Two hand rails beside a boarding pit are too long to stand on their end posts alone. Each needs one more post at its middle, so two a year.

Heights count from the top of the steel plate on the pit's floor, where the post stands over a 25 mm vent hole. The hand rail is a level tube, 33.7 mm in diameter, with its axis at 1,770 mm. From 780 to 880 mm a flat steel edge strip, backed by the pit's wall, holds the post on its outer side. A lighter tube meets it from both sides at 1,360 mm, and a toe board lies against its outer side at 905 to 1,005 mm. The stair's hand rail, a flat bar, ends on its inner side, at 945 mm on one post and 1,095 mm on the other.

A person falling against the rail brings 500 N outward at its height. Assume that this post takes it all. The frame is welded and painted, indoors.

The edge strip holds the post at 880 mm, so the top 890 mm stands free. There 500 N gives 445 N m.

I use the hand rail's own diameter, 33.7 mm, with a 3.2 mm wall. Its section modulus is 2,140 mm³, so the stress is 208 MPa. In S235 that would leave almost nothing to yield, so the tube is S355. The top moves about 28 mm, 12 of them because the post also bends below the strip.

The tube is sawn to 1,757 mm, square at the foot, where it is welded round the vent hole. The hole lets hot air out while the closed tube is welded.

The top ends 13 mm below the rail's axis and is notched with a 34 mm cutter, just over the rail's diameter, so the rail beds in a saddle. The notch is only about 4 mm deep. A full saddle would leave two thin tips that burn away; here the weld fills the open wedge on either side.

CAD program (FreeCAD, mm):

```python
"""Rail post, drawn lying along x: its foot is at x = 0, its notched top at the far end. RAIL_H counts from the top of the edge strip, not from the plate."""

import FreeCAD as App
import Part
from FreeCAD import Vector

X = Vector(1, 0, 0)
Z = Vector(0, 0, 1)

RISE = 176
RISERS = 5
PIT = RISE * RISERS  # from the plate on the pit's floor to the top of the edge strip
RAIL_H = 890
RAIL_TUBE = (33.7, 3.2)  # outer diameter, wall
COPE, NOTCH_D = 13, 34  # from a notched tube's sawn end to the axis of the tube that it meets; the notching cutter

w, wall = RAIL_TUBE
length = PIT + RAIL_H - COPE


def sawn(length):
    """A length of stock along x."""
    outside = Part.makeCylinder(w / 2, length, Vector(0, 0, 0), X)
    bore = Part.makeCylinder(w / 2 - wall, length + 2 * w, Vector(-w, 0, 0), X)
    return outside.cut(bore)


past = COPE + (NOTCH_D - w) / 2
notch = Part.makeCylinder(NOTCH_D / 2, 2 * w, Vector(length + past, 0, -w), Z)

result = sawn(length).cut(notch)
Part.show(result)
```
